A thumb tendon of 0.8 mm braid stretches with use. I need the small piece to which it is tied, so that a wearer can take up 4 mm or let out 1 mm through an opening in front, with a hexagon key and nothing else.

It sits in a channel of the thumb's slide, 8.4 mm wide, under an M3 screw with a 9 mm washer. From the screw's axis the channel runs 7 mm toward the wrist and 20 mm toward the elbow. Beyond the wrist end there is free space behind for the tendon. The floor lies 4.6 mm behind the washer's seat at the screw and falls away by 5° toward the elbow. The channel's cheeks stand 3.6 mm above the floor there.

The tendon pulls toward the wrist with up to 200 N. If the screw is a little loose, the setting should still not slip.

The sloping floor decides it: a wedge, thicker toward the elbow. The tendon draws it toward the narrow end under the washer, so a harder pull grips it tighter. Its front stands 1 mm above the cheeks, and still about 0.65 mm after 4 mm of take-up, so the washer always clamps the wedge itself.

A slot 3.4 mm wide gives the 5 mm of adjustment. The key that loosens the screw then pushes the wedge by a ridge 1.5 mm high. That ridge starts 9 mm from the screw, so at full take-up it still clears the washer by 0.5 mm. A short flat heel at the thick end keeps the edge from digging into the floor.

The tendon goes through a 2.4 mm eye with rounded edges. With a flat front, 5.6 × 3.2 mm would be left beside it, and 200 N would give 11 MPa of plain tension. But the tendon pulls along the back, 2 mm from the middle of that section, and the bending would add 42 MPa. The sum, 53 MPa, is over PETG's yield of about 50 MPa. So the front is raised by 1.5 mm from 13.5 mm beyond the screw's axis to the wrist end. That leaves 5.6 × 4.7 mm beside the eye, brings it down to 34 MPa and keeps a gap of 2.5 mm behind the ridge for the key.

I print it solid in PETG on its side. The slope comes out as a smooth wall, and the pull runs along the layers.

The model, in build123d:

```python
"""Tensioner wedge. z points toward the wrist and y toward the back; the screw's axis lies at x = 0, z = 174.7, and the washer's seat at y = 15."""

import math
from build123d import *

SLIDE_BACK = 23.8
EYE_D = 2.4
EYE_ROUND = 1.2
TAB_W = 8
TAB_END = 5
TAB_RIDGE = (2, 1.5)
TAKE_UP = 4
LET_OUT = 1
CLAMP_Z = 174.7
WEDGE_FRONT, WEDGE_T, WEDGE_SLOPE, WEDGE_HEEL, WEDGE_EYE_Z = 15, 4.6, 5, 2.5, 190.5  # a flat heel lets it slide down its slope without digging in
TAB_SLOT = 3.4
EYE_RAISE, KEY_GAP = 1.5, 2.5  # the front is raised about the eye, against the tendon's bending; the gap lets the key in behind the ridge


def tan(a):
    return math.tan(math.radians(a))


def block(x, y, z):
    """A box between the given limits."""
    return Solid.make_box(x[1] - x[0], y[1] - y[0], z[1] - z[0], Plane((x[0], y[0], z[0])))


def rod(a, b, d):
    a, b = Vector(a), Vector(b)
    return Solid.make_cylinder(d / 2, (b - a).length, Plane(a, z_dir=b - a))


def cut(*tools):
    add(list(tools), mode=Mode.SUBTRACT)


def wedge_face(z):
    """The y of the slope on which the thumb's wedge lies."""
    return WEDGE_FRONT + WEDGE_T - (z - CLAMP_Z) * tan(WEDGE_SLOPE)


def tab_slot(z0, z1):
    # For the screw, which faces the opening in front
    with BuildPart() as slot:
        with BuildSketch(Plane.XZ):
            with Locations((0, (z0 + z1) / 2)):
                SlotCenterToCenter(z1 - z0, TAB_SLOT, rotation=90)
        extrude(amount=-SLIDE_BACK)
    return slot.part


# The thumb's tendon is tied through its eye. Pushed down by its ridge, it takes up slack and sets the pinch; the pull draws it tighter under its screw
x, ridge = (-TAB_W / 2, TAB_W / 2), CLAMP_Z + TAKE_UP + TAB_END
foot, top = CLAMP_Z - LET_OUT - TAB_END, WEDGE_EYE_Z + TAB_END
with BuildPart() as wedge:
    with BuildSketch(Plane.YZ):
        heel = foot + WEDGE_HEEL
        Polygon((WEDGE_FRONT, foot), (wedge_face(heel), foot), *[(wedge_face(z), z) for z in (heel, top)], (WEDGE_FRONT, top), align=None)
    extrude(amount=TAB_W / 2, both=True)
    add(block(x, (WEDGE_FRONT - TAB_RIDGE[1], WEDGE_FRONT), (ridge, ridge + TAB_RIDGE[0])))
    add(block(x, (WEDGE_FRONT - EYE_RAISE, WEDGE_FRONT), (ridge + TAB_RIDGE[0] + KEY_GAP, top)))
    cut(rod((0, 0, WEDGE_EYE_Z), (0, SLIDE_BACK, WEDGE_EYE_Z), EYE_D))
    fillet([edge for edge in wedge.edges() if edge.geom_type != GeomType.LINE], EYE_ROUND / 2)
    cut(tab_slot(CLAMP_Z - LET_OUT, CLAMP_Z + TAKE_UP))

result = wedge.part
```
